A plastic cap closes the electronics end of a robot joint, and this gasket keeps dust and splashes out of the gap below it (IP54). Each arm has three, so 3,000 a year.

The gap lies in a plane tilted 21.3° to a slightly tapered barrel, so its edges are ellipses. Half axes of the outer skin: 64.5 and 60.1 mm. Half axes of the housing's lip, which stands inside the gap: 62.0 and 57.8 mm. Cap and trim ring face each other across 1.6 mm, measured square to the plane. Casting, ring and cap together can change that by about 0.45 mm.

The cap comes off for service, and the gasket should stay in place meanwhile. It must not show beyond the skin.

A gap that strays by 0.45 mm needs something soft, so I use closed-cell foam, 2.5 mm thick. In the 1.6 mm gap it is squeezed by 0.9 mm, twice the stray, and it still presses where the gap is widest.

The shape is a flat elliptical ring, laser cut from sheet, which needs no tool. A round ring would have to be pulled into the oval and would lie unevenly.

The outer half axes are 64.05 and 59.67 mm, about 0.4 mm behind the skin as cut. Stretched over the lip, the ring grows by 0.2 mm all round, so its edge then lies about 0.2 mm behind the skin and still stays out of sight. The inner ones are 61.80 and 57.57 mm, 0.2 mm smaller than the lip. The ring therefore grips the lip and stays there when the cap is off. That leaves a band a little over 2 mm wide.

CAD program (build123d, mm):

```python
"""Large cap gasket. Closed-cell foam, drawn free. The cap squeezes it by 0.9, twice what casting, trim ring and cap stray together"""

import math
from types import SimpleNamespace
from build123d import *

LARGE = SimpleNamespace(
    name="Large",
    # skin
    seam_r=58, foot_r=58.5, belly_r=61.5, top_r=59, top=83, out=-70, neck=76, crotch=7,
    trim_low=(35, 0.53), trim_high=(46.5, 0.39),  # the slanted edges: height on the axis, rise a mm toward the neck
    cap_edge=5, dish_r=46, cap_notch=7, cap_screw_r=53.5, cap_screws=(45, 135, 225, 315), post=35,
    wall=4, sleeve_r=48.5, ledge=8,  # the cored housing: skin, the sleeve round the stator, and the ledge over the reducer
    # spigot and socket between two links
    spigot_r=52, spigot_bore=45.5, seam_screws=16, milled_band=[-0.024, 0.012],  # a milled spigot's diameter, under and over its size
    # strain wave reducer, size 25
    reducer_r=55, reducer=24, race_r=45, brim_r=44, spline_r=42.5, pilot_r=32.5, screw=4,
    reducer_screw_r=51, reducer_screw_length=35, flange_screw_r=38.5, flange_screw_length=12,
    flange=6, cover=4, relief=1, flange_ring_r=34.25, cover_ring_r=46.25, bearing=(30, 47, 9), washer=1,
    # motor and shafts
    stator_r=44, stator=30, rotor_r=26, rotor=20, shaft_r=18, shaft_bore=12, end_bore=13, hub_length=18, tube_r=11, tube_bore=9.5, web=6.5,
    # brake, encoders and boards
    ratchet_bore=16, flats=30.4, groove_r=15.4, clip=1.5, clip_width=2.3, clutch_r=20, clutch_force=140, wave_strip=0.5, wave_free=5.8, pivot_x=-49, plunger_x=-36,
    teeth=(60, 180, 300), ring_plate=(23, 36),  # the ratchet's angles; inner and outer radius
    lug_r=45.5, lugs=(62, 112, 248, 298), ring_r=22.5, ring_bearing=(25, 32, 4), lead_angle=-24,
    board_r=51, chord=37, board_gap=15, slot_y=15, blade=6.3, blade_pitch=5, blade_legs=4.5, header=15, motor_plug=(13.5, -23.5), motor_wire=2,
)
SMALL = SimpleNamespace(
    name="Small",
    seam_r=43, foot_r=43.4, belly_r=45.5, top_r=43.5, top=61, out=-54, neck=52, crotch=3.5,
    trim_low=(24, 0.51), trim_high=(31, 0.41),
    cap_edge=4, dish_r=31, cap_notch=6, cap_screw_r=37.5, cap_screws=(0, 120, 240), post=20,
    wall=3.2, sleeve_r=34, ledge=6.5,
    spigot_r=37, spigot_bore=31.5, seam_screws=10, milled_band=[-0.018, 0.014],
    # strain wave reducer, size 17
    reducer_r=40, reducer=16.5, race_r=32.5, brim_r=30, spline_r=31, pilot_r=22, screw=3,
    reducer_screw_r=37, reducer_screw_length=25, flange_screw_r=28, flange_screw_length=10,
    flange=4, cover=3, relief=0.8, flange_ring_r=23.75, cover_ring_r=32.75, bearing=(20, 32, 7), washer=0.8,
    stator_r=30, stator=20, rotor_r=18, rotor=14, shaft_r=12.5, shaft_bore=8.25, end_bore=8.5, hub_length=12, tube_r=7.5, tube_bore=6, web=6,
    ratchet_bore=11, flats=20.4, groove_r=10.6, clip=1.2, clip_width=2, clutch_r=14, clutch_force=65, wave_strip=0.35, wave_free=4.8, pivot_x=-34, plunger_x=-25,
    teeth=(45, 225), ring_plate=(17, 27.5),
    lug_r=31, lugs=(54, 90, 270, 306), ring_r=16.5, ring_bearing=(17, 23, 4), lead_angle=-28,
    board_r=36.5, chord=26.5, board_gap=10, slot_y=11, blade=2.8, blade_pitch=3.5, blade_legs=3, header=12, motor_plug=(-1, -16.2), motor_wire=1.4,
)
lip = 1.1  # the bright edge of a socket
band, band_thickness = 8.2, 1.2
spigot = 9
seam_gap = 0.3  # between a band and the housing that turns beside it
shell = 2  # caps and trim rings
lip_play = 0.3
gasket, gasket_sheet, gasket_back, gasket_grip = 1.7, 2.5, 0.4, 0.2  # the gap under a cap, and the foam in it
sheet = 2
slider_gap = 0.8
catch_edge = 4.7  # from the catch's centre to the sliding plate's inner and outer edge: 1.5 times its hole
plate_standoff, plate_thickness, board_standoff, board_thickness = 17, 2, 6, 1.6
plate_z = sheet + plate_standoff
plate_top = plate_z + plate_thickness
drive_board_z = plate_top + board_standoff
motor_head = (8, 16, 6)
output_head = (10, 16, 3)
air_gap = 0.5
solenoid_r = 9.5
clip_reach = 6.5
plug_height = 6.2
header_y = 5.25
for j in (LARGE, SMALL):
    j.end = j.out + lip + band + seam_gap  # the housing's lower end
    j.band_r = j.seam_r - band_thickness
    j.seam_angles = [(k + 0.5) * 360 / j.seam_screws for k in range(j.seam_screws)]
    j.pin_r = j.spigot_r + 2.4
    j.floor = j.out + spigot + 0.5  # the socket's floor
    j.output = j.floor + j.flange  # the reducer's output face
    j.race = j.output + j.screw + 0.5  # the underside of its outer ring
    j.shoulder = j.race + j.reducer + j.cover
    j.pocket = j.floor + j.flange - 2  # the floor of the front bearing's pocket
    j.front_bearing = j.pocket + j.washer
    j.rear_bearing = j.shoulder - j.cover / 2 - j.bearing[2]
    j.hub_end = j.out + 2  # where the cable tube ends in the flange
    j.stator_top = j.shoulder + 0.5 + j.stator
    j.rotor_z = j.stator_top - (j.stator + j.rotor) / 2
    j.seat = j.stator_top + j.web  # the four pads on the sleeve, where the brake lies
    j.gallery = j.shoulder + j.ledge  # the floor of the hollow round the sleeve
    j.throat_r = j.stator_r - 2.5  # the motor's plug passes here
    j.cap_seat = j.top - j.cap_notch - shell
    j.ratchet_r, j.catch_r, j.tooth_r, j.nose_y, j.guide_r = [j.clutch_r + more for more in (1, slider_gap + catch_edge, 6, 8.5, 10.5)]
    j.head_x = j.ring_r + air_gap + motor_head[0] / 2
    j.output_ring_r = j.ring_r + motor_head[0] - output_head[0]
    j.control_board_z = drive_board_z + board_thickness + j.board_gap
    # Plugs on the boards, in the joint's x and y
    j.lead_plug_at = (j.chord / 2 + 0.7, clip_reach - j.slot_y, j.control_board_z + plug_height)
    j.clip_at = (j.lead_plug_at[0] - 3.5, *j.lead_plug_at[1:])
    j.link_at = (-10, j.tube_r + 14)
    j.power_plugs = [(j.tube_r + 9, side * header_y) for side in (1, -1)]  # toward the tube, and toward the neck
    j.brake_plug = (j.plunger_x + 1, solenoid_r + 10)
    j.bus_plugs = [(3, -j.slot_y - 3.5), (j.chord - 6, -j.slot_y - 5.3)]  # likewise
    j.encoder_plugs = [(7, j.slot_y + 3.5), (j.chord - 6.5, j.slot_y + 4.8)]  # output side, motor side
CUT = Mode.SUBTRACT


def skin_r(j, z):
    """The barrel's radius above its belly."""
    return j.belly_r + (j.top_r - j.belly_r) * z / j.top


def gasket_edges(j):
    """Half axes of its outer and its inner edge."""
    radii = [skin_r(j, j.trim_high[0] + gasket / 2) - inset for inset in (gasket_back, shell + lip_play + gasket_grip)]
    return [(r * math.hypot(1, j.trim_high[1]), r) for r in radii]


L = LARGE
j = L

outer, inner = gasket_edges(j)
with BuildPart() as seal:
    with BuildSketch():
        Ellipse(*outer)
        Ellipse(*inner, mode=CUT)
    extrude(amount=gasket_sheet)

result = seal.part
```
